- Intermediate pulley of a rope drive in a powered leg brace; 20 a year, used indoors.
- Datum: the shaft's axis, and the wall face at z = 0. The shaft is 12 mm, with a 4 x 4 x 28 key centred at z = 16.5. A retaining ring ends at z = 1.05 and a bearing's inner ring begins at z = 34.
- A parallel motor drum stands 72 mm away. Two opposed 0.9 mm ropes run on its 8.5 mm groove root, at 1 mm pitch, between z = 14 and 33. A reduction of about 8.3 is needed.
- The pulley turns 1.74 times at most.
- A rope pulls up to 280 N, plus 40 N pretension.
- Each rope ends in an eye on an M4 clevis, 8 mm across, drawn up by an M4 x 30 cap screw over a 3 mm spring stack. Both must be adjustable in place.
- Walls leave a swing radius of 42 mm.

The reduction fixes the rope's path: a 77 mm groove floor puts the rope's middle at 77.9 mm, and 77.9 / 9.4 = 8.3. The 81 mm rim then clears the walls by 1.5 mm.

In 1.74 turns the drum makes 14.5, so the rope walks 14.5 mm sideways. One plain lane 17 mm wide holds that and the rope.

Each face is dished 10 mm deep, which takes one 8 mm clevis and leaves a 4 mm web. The rope enters its dish round a horn of 5 mm radius, so it is bent to about 12 diameters. The draw screw goes in through the rim and a drilled lug, and can be reached without removing the pulley.

The hub is 32 mm long, to fill the space on the shaft, and a set screw presses on the key. I turn it from 6061 bar, then mill the dishes and notches and broach the keyway. Five 15 mm holes lighten the web.

CAD program (CadQuery, mm):

```python
"""Stage pulley. Here z = 0 is the rim's face on the side where the hub stands out; it lies at z = 9.2 from the brief's wall face, and z points the same way."""

import math
import cadquery as cq

CLEAR = {3: 3.4, 4: 4.5, 5: 5.5, 6: 6.6, 8: 9, 10: 11}
KEYS = {4: (4, 28, 2.5, 1.8), 5: (5, 20, 3, 2.3), 6: (6, 28, 3.5, 2.8), 8: (7, 63, 4, 3.3)}  # DIN 6885 by width: height, length, depth in shaft and in hub
CLEVISES = {4: (8, 29, 24, 8, 20), 5: (10, 36, 30, 10, 24)}  # DIN 71752 by thread: across, length, from its end to the pin, its thread's length, and how far a screw may enter
DRAW_HEADS = {4: 7.5, 5: 9}  # by thread: the hole that passes a cap screw's head
LEAD_IN = 0.5
FINE_ROPE, HIP_FINE_ROPE, ROPE, HIP_ROPE = 0.9, 1, 1.5, 3  # braided, heat-set UHMWPE, which lasts on drums too small for steel wire; all are renewed each year, or after 250,000 strokes if that is sooner
STACK_H = {FINE_ROPE: 3, HIP_FINE_ROPE: 4, ROPE: 6, HIP_ROPE: 4}  # a rope's stack of disc springs, pressed flat
STAGE_PULLEY = dict(d=81, floor=77, rim=70, width=24, web=(10, 14), hub=22, ends=(-8, 24), bore=12, key=4, grooves=(12,), groove=17, holes=(46, 15, range(0, 360, 72)), set_screw=-4)
STAGE_PULLEY |= dict(rope=FINE_ROPE, notch=180, cuts=[(0, 6), (18, 24)], levels=(5, 19), horn=5, chord=16.5, lug=21, screw=(4, 30))
THROAT = 6.5
LUG_R = 1.5


def polar(r, angle, centre=(0, 0)):
    return centre[0] + r * math.cos(math.radians(angle)), centre[1] + r * math.sin(math.radians(angle))


def pulley_outside(p):
    """A pulley's turned outline as (radius, z), with its grooves."""
    z0, r, hub, width = p["ends"][0], p["d"] / 2, p["hub"] / 2, p["width"]
    front = [(hub - LEAD_IN, z0), (hub, z0 + LEAD_IN), (hub, 0)]
    grooves = []
    for z in p["grooves"]:
        low, high = z - p["groove"] / 2, z + p["groove"] / 2
        grooves += [(r, low), (p["floor"] / 2, low), (p["floor"] / 2, high), (r, high)]
    return [*front, (r - LEAD_IN, 0), (r, LEAD_IN), *grooves, (r, width - LEAD_IN), (r - LEAD_IN, width)]


def horn_angle(p):
    """From the middle of the notch to the centre of a horn."""
    return math.degrees(math.asin((p["horn"] + THROAT / 2) / (p["floor"] / 2 - p["horn"])))


def horn_at(p):
    """The centre of a horn, in its chord's axes."""
    inward = p["horn"] + p["rope"] / 2
    return -math.sqrt((p["floor"] / 2 - p["horn"]) ** 2 - (p["chord"] - inward) ** 2), inward


def chord(p, k):
    """The axes of tensioner 0 or 1: X runs along its screw from horn to lug, and Y points to the pulley's axis."""
    side, (x, y) = (1, -1)[k], horn_at(p)
    way = p["notch"] + side * (math.degrees(math.atan2(p["chord"] - y, x)) - horn_angle(p))
    return cq.Plane(origin=(*polar(p["chord"], way - side * 90), p["levels"][k]), xDir=(*polar(1, way), 0), normal=(0, 0, side))


def screw_tip(p):
    """Of a draw screw, along its chord."""
    return p["lug"] + STACK_H[p["rope"]] - p["screw"][1]


def lug_span(p):
    return screw_tip(p) + CLEVISES[p["screw"][0]][4], p["lug"]


def dish(p, k, face, floor):
    """A dish from its face to its floor, round the hub and the lug of tensioner k."""
    (x0, x1), inner, rim = lug_span(p), p["screw"][0] + LUG_R, p["rim"] / 2
    lug = (
        cq.Workplane(chord(p, k))
        .center((x0 + x1) / 2, (inner - rim) / 2)
        .rect(x1 - x0, inner + rim)
        .extrude(p["width"], both=True)
        .edges("|Z")
        .fillet(LUG_R)
    )
    hub = cq.Workplane("XY").circle(p["hub"] / 2).extrude(p["width"])
    return (
        cq.Workplane("XY", origin=(0, 0, face))
        .circle(rim)
        .extrude(floor - face)
        .cut(lug)
        .edges("|Z")
        .filter(lambda e: math.hypot(e.Center().x, e.Center().y) > rim - 0.01 and abs(e.Center().y) > 0.01)
        .fillet(THROAT / 2)
        .cut(hub)
    )


def draw_holes(p, k):
    """A draw screw's holes through rim and lug."""
    x, d = round(math.sqrt(p["d"] ** 2 / 4 - (p["chord"] - 5) ** 2)) + 1, p["screw"][0]
    axes = chord(p, k)
    mouth = cq.Workplane(cq.Plane(origin=axes.toWorldCoords((x, 0, 0)), normal=axes.xDir * -1))
    head = mouth.circle(DRAW_HEADS[d] / 2).extrude(x - p["lug"] - 3)
    return head.union(mouth.circle(CLEAR[d] / 2).extrude(x - lug_span(p)[0] + 3, combine=False))


def notch(p, start, end):
    """The gap between the two horns, each of which runs out of the groove's floor without an edge."""
    r, angle, tool = p["floor"] / 2 - 0.02, horn_angle(p), THROAT / 2
    horn, relief = polar(r - p["horn"], angle), polar(r + tool, angle)
    h0, h1, h2 = [polar(p["horn"], a, horn) for a in (-90, (angle - 90) / 2, angle)]
    _, r1, r2 = [polar(tool, angle + a, relief) for a in (180, 90, 0)]

    def flipped(point):
        return point[0], -point[1]

    return (
        cq.Workplane("XY", origin=(0, 0, start))
        .moveTo(*r2)
        .threePointArc(r1, h2)
        .threePointArc(h1, h0)
        .threePointArc((horn[0] - tool, 0), flipped(h0))
        .threePointArc(flipped(h1), flipped(h2))
        .threePointArc(flipped(r1), flipped(r2))
        .close()
        .extrude(end - start)
        .rotate((0, 0, 0), (0, 0, 1), p["notch"])
    )


def lightening_holes(p):
    pcd, d, angles = p["holes"]
    return d, [polar(pcd / 2, p["notch"] + a) for a in angles]


def pulley(p):
    (z0, z1), bore = p["ends"], p["bore"] / 2
    inside = [(bore + LEAD_IN, z1), (bore, z1 - LEAD_IN), (bore, z0 + LEAD_IN), (bore + LEAD_IN, z0)]
    wheel = cq.Workplane("XZ").polyline([*pulley_outside(p), *inside]).close().revolve(360, (0, 0), (0, 1))

    near, far = p["web"]
    wheel = wheel.cut(dish(p, 0, 0, near)).cut(dish(p, 1, p["width"], far))
    for k in (0, 1):
        wheel = wheel.cut(draw_holes(p, k))
    for start, end in p["cuts"]:
        wheel = wheel.cut(notch(p, start, end))

    # the hub's keyway, toward +X
    bottom = cq.Workplane("XY", origin=(0, 0, z0))
    depth = bore + KEYS[p["key"]][3]
    wheel = wheel.cut(bottom.center(depth / 2, 0).rect(depth, p["key"]).extrude(z1 - z0))

    d, points = lightening_holes(p)
    wheel = wheel.cut(cq.Workplane("XY", origin=(0, 0, z0)).pushPoints(points).circle(d / 2).extrude(z1 - z0))

    set_screw = cq.Workplane("YZ", origin=(0, 0, p["set_screw"])).circle(4 / 2).extrude(p["hub"])
    return wheel.cut(set_screw)


result = pulley(STAGE_PULLEY)
```
